In these locking pliers a toggle swings one jaw shut against a fixed one. We need that swinging jaw, 200,000 a year.

From the jaw tips, x runs rearward and y up from the handle's centre line, in mm:
- It pivots at (67, -10.5) on a 6.85 rivet, between cheeks 7.2 apart. The fixed jaw's edge lies at y = -2.9 above the pivot.
- The moving handle drives it at (63.5, -49.5) through another 6.85 rivet, with walls also 7.2 apart.
- A return spring of 0.8 wire hooks in at (68, -34.7). It pulls toward (145.6, 4.4) and must swing freely as the jaw turns.
- Shut, its face starts at (0.5, -24) and rises rearward at 5°. The gripping length is about 38.

At the worst grip, 10 kN presses on mid-face, 14.1 kN pushes forward at the handle's rivet and the pivot carries 19.8 kN. The work is steel up to class 8.8. Overall thickness is limited to 20 mm.

The pivot load sets this jaw's shape. The rivet pulls upward and rearward on the boss, so the whole 19.8 kN passes into the body in tension. The boss keeps 3.2 to 3.5 mm of wall round its 7 mm hole, or roughly 420 MPa on average, and an 8 mm fillet leads it into the throat. Any larger boss would soon meet the fixed jaw.

That stress, and teeth that must bite class 8.8 steel, lead to 42CrMo4, drop-forged and hardened to 44 HRC. The web is ground to 7 mm, for 0.1 mm of play a side. The toothed pad widens from 9.5 mm at the tip to 14 mm at the heel, and its teeth run straight across for broaching in one stroke.

The spring's eye is 3.5 mm, countersunk from both sides to a 2 mm land, so that a round wire hook can pass through. Behind it the web thins to 4.4 mm, which gives the hook room to swing inside the cheeks.

The model, in CadQuery:

```python
"""Moving jaw."""

import math

import cadquery as cq

JAW_PIN = (67, -10.5)
HANDLE_PIN = (63.5, -49.5)
LARGE_RIVET = (7, 9.2, 2.2)
WEB = 7
DRAFT, PAD_DRAFT, RECESS_DRAFT = 5, 10, 45
EDGE_R, PAD_EDGE_R = 0.8, 0.5
TIP = (0.5, -24)
TIP_GAP = 0.1  # closes as the toggle passes its dead centre
MOVING_FACE = 5  # slope of the toothed face
FACE_LENGTH = 38.5
PAD_DEPTH, PAD_R = 8.5, 7.5
PAD_TIP, PAD_HEEL = 9.5, 14  # the pads thin toward the tip
FINE_TEETH = (4.8, 1.5, 3, 0.65)  # 90 degree grooves: first, pitch, count, depth
COARSE_TEETH = (10, 2.85, 9, 1.3)
EYE, EYE_D, EYE_SINK = (68, -34.7), 3.5, 7
EYE_WEB, EYE_LAND = 4.4, 2  # thickness beside the countersinks, and between them
EYE_RECESS = [(67.5, -34.2, 0.5), (67.5, -35.8, 0.5), (78, -46, 0), (78, -28.5, 0)]  # room for the spring's hook to swing between the cheeks
PANEL, PANEL_DEPTH = [(36, -23.2, 0), (48.7, -21, 2), (47.7, -14, 0), (35, -16, 0)], 0.6
MOVING_JAW = [(0.3, -22.8, 1.5), (2, -31, 12), (20.5, -44.5, 38), (42, -45.5, 36), (69.5, -62.5, 8), (74, -36, 60),
              (74, -3.5, 6.9), (63, -3.5, 6.9), (56.5, -14.4, 8), (38, -18, 3), (34, -20, 4)]


def outline(workplane, corners, inset=0):
    """Draw counter-clockwise corners (x, y, radius), with every side moved in by the inset."""
    points = [cq.Vector(x, y) for x, y, _ in corners]
    bends = []
    for i, (point, (_, _, radius)) in enumerate(zip(points, corners)):
        way_in = (point - points[i - 1]).normalized()
        way_out = (points[(i + 1) % len(points)] - point).normalized()
        sine = way_in.cross(way_out).z
        half_tan = sine / (1 + way_in.dot(way_out))
        corner = point + (way_out - way_in) * (inset / sine)
        reach = radius * abs(half_tan) - inset * half_tan if radius else 0
        bends.append((corner - way_in * reach, corner + way_out * reach, radius))

    path = workplane.moveTo(bends[-1][1].x, bends[-1][1].y)
    for start, end, radius in bends:
        path = path.lineTo(start.x, start.y)
        if radius:
            path = path.tangentArcPoint((end.x, end.y), relative=False)
    return path.close()


def drafted(workplane, corners, height, angle):
    """A slab that narrows upward by the draft angle (or widens, if it is negative)."""
    base = outline(workplane, corners)
    inset = height * math.tan(math.radians(angle))
    return outline(base.workplane(offset=height), corners, inset).loft(ruled=True)


# The toothed face: x from the tip along it, y out of the jaw
slope = math.radians(MOVING_FACE)
FACE = cq.Plane(
    origin=(TIP[0], TIP[1] - TIP_GAP / 2, 0),
    xDir=(math.cos(slope), math.sin(slope), 0),
    normal=(0, 0, 1),
)


def jaw_forging():
    """A drafted web with a raised pad on each side."""
    heel, flat = FACE_LENGTH + 0.4, WEB / 2
    land = [(-5, -PAD_DEPTH, 0), (heel, -PAD_DEPTH, PAD_R), (heel, 8, 0), (-5, 8, 0)]
    crown = cq.Plane(
        origin=FACE.origin + cq.Vector(0, 0, PAD_TIP / 2),
        xDir=FACE.yDir,
        normal=FACE.zDir - FACE.xDir * ((PAD_HEEL - PAD_TIP) / 2 / FACE_LENGTH),
    )
    pad = (
        drafted(cq.Workplane(FACE), land, WEB + 1, PAD_DRAFT)
        .cut(cq.Workplane(crown).rect(200, 200).extrude(20))
        .faces(">Z").edges().fillet(PAD_EDGE_R)
        .intersect(drafted(cq.Workplane("XY"), MOVING_JAW, WEB + 1, DRAFT))
    )

    jaw = drafted(cq.Workplane("XY"), MOVING_JAW, flat, DRAFT).faces(">Z").edges().fillet(EDGE_R)
    for recess, floor in ((PANEL, WEB / 2 - PANEL_DEPTH), (EYE_RECESS, EYE_WEB / 2)):
        jaw = jaw.cut(drafted(cq.Workplane("XY", origin=(0, 0, floor)), recess, WEB / 2, -RECESS_DRAFT))
    sink = cq.Solid.makeCone(EYE_D / 2, EYE_SINK / 2, flat - EYE_LAND / 2, pnt=cq.Vector(*EYE, EYE_LAND / 2))
    jaw = jaw.cut(cq.Workplane(obj=sink)).union(pad)
    return jaw.union(jaw.mirror("XY"))


def teeth(clear):
    """What is cut away along a jaw's face, out to a clear distance from it."""
    grooves = [(first + k * pitch, depth) for first, pitch, count, depth in (FINE_TEETH, COARSE_TEETH) for k in range(count)]
    zigzag = [point for u, depth in grooves for point in ((u - depth, 0), (u, -depth), (u + depth, 0))]
    return [(-2, 0), (-2, clear), (FACE_LENGTH, clear), (FACE_LENGTH, 0), *zigzag[::-1]]


tooth_cut = cq.Workplane(FACE).polyline(teeth(6)).close().extrude(PAD_HEEL, both=True)
pin_holes = cq.Workplane("XY").pushPoints([JAW_PIN, HANDLE_PIN]).circle(LARGE_RIVET[0] / 2).extrude(WEB, both=True)
eye_hole = cq.Workplane("XY").center(*EYE).circle(EYE_D / 2).extrude(WEB, both=True)

result = jaw_forging().cut(tooth_cut).cut(pin_holes).cut(eye_hole)
```
